- Axle on which the wooden grip of a hand crank turns.
- Datum: the front face of the crank arm. The arm is weldable steel, 8 mm thick, with a 10 mm hole through it for this pin.
- Grip: beech, 25 mm diameter, 117 mm long. Its bore will be made 0.5 mm larger than the pin; the wood needs at least 5 mm of wall. It must turn freely when swollen by damp, so leave 1 mm endways.
- A 20 mm washer with a 4.3 mm hole keeps the grip on. It must come off to replace the grip.
- Load: 310 N across the middle of the grip, in any direction.
- Nothing may stand out behind the arm.
- Rain and juice. 2,000 a year.

The pin is a cantilever with the load 59 mm from the arm, so the root moment is 310 x 59 = 18 N m. I choose 12 mm round bar in S355. That leaves a 6 mm wall in the grip.

At the arm it steps down to a 9.9 mm spigot, 5 mm long. The shoulder sets the pin square on the arm's face. The hole's remaining 3 mm takes a plug weld from behind, which can be dressed flush. The spigot is the weakest section: 18 N m gives about 190 MPa there, roughly half of yield.

The plain part is 118 mm long, 1 mm more than the grip, so the washer closes on the pin's end and never clamps the wood. The end is tapped M4, 11 mm deep, for the screw that holds the washer.

The piece is sawn and turned, with small chamfers to help the grip and the spigot in. It is powder coated with the crank after welding.

CAD program (OpenSCAD, mm):

```openscad
// Grip pin.

$fn = 96;

EDGE = 0.5;
PIN_D = 12;
PIN_SPIGOT = 9.9;
PIN_SPIGOT_L = 5;
PIN_TAP = 11;
GRIP_L = 117;
GRIP_PLAY = 0.5;
PIN_L = GRIP_L + 2 * GRIP_PLAY;

eps = 0.01;

module pin() {
    rotate_extrude()
        polygon([
            [0, -PIN_SPIGOT_L],
            [PIN_SPIGOT / 2 - EDGE, -PIN_SPIGOT_L],
            [PIN_SPIGOT / 2, -PIN_SPIGOT_L + EDGE],
            [PIN_SPIGOT / 2, 0],
            [PIN_D / 2, 0],
            [PIN_D / 2, PIN_L - EDGE],
            [PIN_D / 2 - EDGE, PIN_L],
            [0, PIN_L]
        ]);
}

module tap_hole() {
    translate([0, 0, PIN_L - PIN_TAP - 3])
        cylinder(r = 1.65, h = PIN_TAP + 3 + eps);
    translate([0, 0, PIN_L - PIN_TAP])
        cylinder(r = 2, h = PIN_TAP + eps);
}

difference() {
    pin();
    tap_hole();  // M4
}
```
